- Carries a drone's tilting spray head between two round posts; 300 a year, under constant spray.
- Datum: midway between the posts, x right, y back, mm.
- Posts: Ø19.9, upright, at x ±93. The bar's height on them is set at assembly, and it must come off again.
- Height available: 20, with a 2 mm shelf below.
- M4 screws pass upright at (±54,0), (0,-12), (-24,0), (-38,0) and (18.2,0). Spacers stand on top at the first three places; those at the sides are up to 16 across, the middle one 26.
- Cable clips hang below at (±107,5) on M3 screws whose heads should sit low.
- The jet pushes the head back with 110 N, 45 below the bar's middle.

The bar must grip two posts at any height and let go again, so each end is a slit eye with an M4 pinch screw. The eyes are bored to 20 mm for 19.9 mm posts and close with little strain. They are 27 mm outside, which leaves a 3.5 mm wall, and the full 20 mm of height gives grip against tilting.

Recoil bends the bar by at most 110 N × 186 / 4 = 5.1 N m. Its 16 × 20 mm section sees about 6 MPa, so strength doesn't set the width. The screws do: a 4.5 mm hole leaves 5.75 mm on each side. The bar swells to 21 mm round the outer spacers and to a 42 mm disc round the front one.

Milling from 6061-T6 lets both eyes be bored in one set-up, which keeps them parallel. The clip screws sit in counterbores 2 mm deep.

The model, in FreeCAD:

```python
"""Front cross bar."""

import FreeCAD as App
import Part
from FreeCAD import Vector

CLEAR = {3: 3.4, 4: 4.5, 5: 5.5}
HEAD_SEAT = {3: 6.5, 4: 9}
SLIT = 2
POST_X = 93
FRONT_Y = -85
POST_D = 20
BAR_H = 20
BAR_HALF = 121
BAR_BOSS = 27
BAR_END_W = 20
PINCH_X = 114
FRONT_WEB = 16
STAY_X = 54
CROWN_Y, CROWN_D = -97, 42
CLIP_SCREW = (107, FRONT_Y + 5)
CLIP_SINK = 2
JOURNAL_X = 14.2
JOURNAL_L = 8
MANIFOLD_SCREWS = (-24, -38)


def both(points):
    """The points and their mirror images across the middle plane."""
    return [(side * x, *rest) for x, *rest in points for side in (1, -1)]


def rod(d, at, along, length):
    return Part.makeCylinder(d / 2, length, Vector(*at), along)


Y = Vector(0, 1, 0)
Z = Vector(0, 0, 1)
FRONT_BAR_SCREWS = [(x, 0) for x in (STAY_X, -STAY_X, *MANIFOLD_SCREWS, JOURNAL_X + JOURNAL_L / 2)] + [(0, CROWN_Y - FRONT_Y)]


def cross_bar(web, bosses):
    """A bar with a slit eye and a pinch screw for the post at each end."""
    bar = Part.makeBox(2 * POST_X, web, BAR_H, Vector(-POST_X, -web / 2, 0))
    parts = []
    end_l = BAR_HALF - POST_X
    for x, in both([((POST_X + BAR_HALF) / 2,)]):
        parts.append(Part.makeBox(end_l, BAR_END_W, BAR_H, Vector(x - end_l / 2, -BAR_END_W / 2, 0)))
    for x, y, d in both([(POST_X, 0, BAR_BOSS)]) + bosses:
        boss = rod(d, (x, y, 0), Z, BAR_H)
        # turned so that the seam of every boss lies inside the bar
        boss.rotate(Vector(x, y, 0), Z, 30)
        parts.append(boss)
    bar = bar.multiFuse(parts).removeSplitter()

    # upright edges are the only ones centred at half height
    upright = [e for e in bar.Edges if abs(e.CenterOfMass.z - BAR_H / 2) < 0.01]
    bar = bar.makeFillet(5.5, [
        e for e in upright
        if abs(e.CenterOfMass.x) < BAR_HALF - 1
        and min(abs(abs(e.CenterOfMass.y) - w / 2) for w in (web, BAR_END_W)) < 0.01
    ])
    bar = bar.makeFillet(1.5, [
        e for e in bar.Edges
        if abs(e.CenterOfMass.z - BAR_H / 2) < 0.01 and abs(e.CenterOfMass.x) > BAR_HALF - 1
    ])

    for x, in both([(POST_X,)]):
        bar = bar.cut(rod(POST_D, (x, 0, 0), Z, BAR_H))
    for x, in both([(BAR_HALF,)]):
        bar = bar.cut(Part.makeBox(2 * end_l, SLIT, BAR_H, Vector(x - end_l, -SLIT / 2, 0)))
    for x in (PINCH_X, -PINCH_X):
        bar = bar.cut(rod(CLEAR[4], (x, 0, BAR_H / 2), -Y, BAR_END_W / 2))
        bar = bar.cut(rod(4, (x, 0, BAR_H / 2), Y, BAR_END_W / 2))
    return bar


bar = cross_bar(FRONT_WEB, both([(STAY_X, 0, 21)]) + [(0, CROWN_Y - FRONT_Y, CROWN_D)])
for x, y in FRONT_BAR_SCREWS:
    bar = bar.cut(rod(CLEAR[4], (x, y, 0), Z, BAR_H))
for x, y in both([CLIP_SCREW]):
    bar = bar.cut(rod(CLEAR[3], (x, y - FRONT_Y, 0), Z, BAR_H))
    bar = bar.cut(rod(HEAD_SEAT[3], (x, y - FRONT_Y, BAR_H), -Z, CLIP_SINK))

result = bar.removeSplitter()
Part.show(result)
```
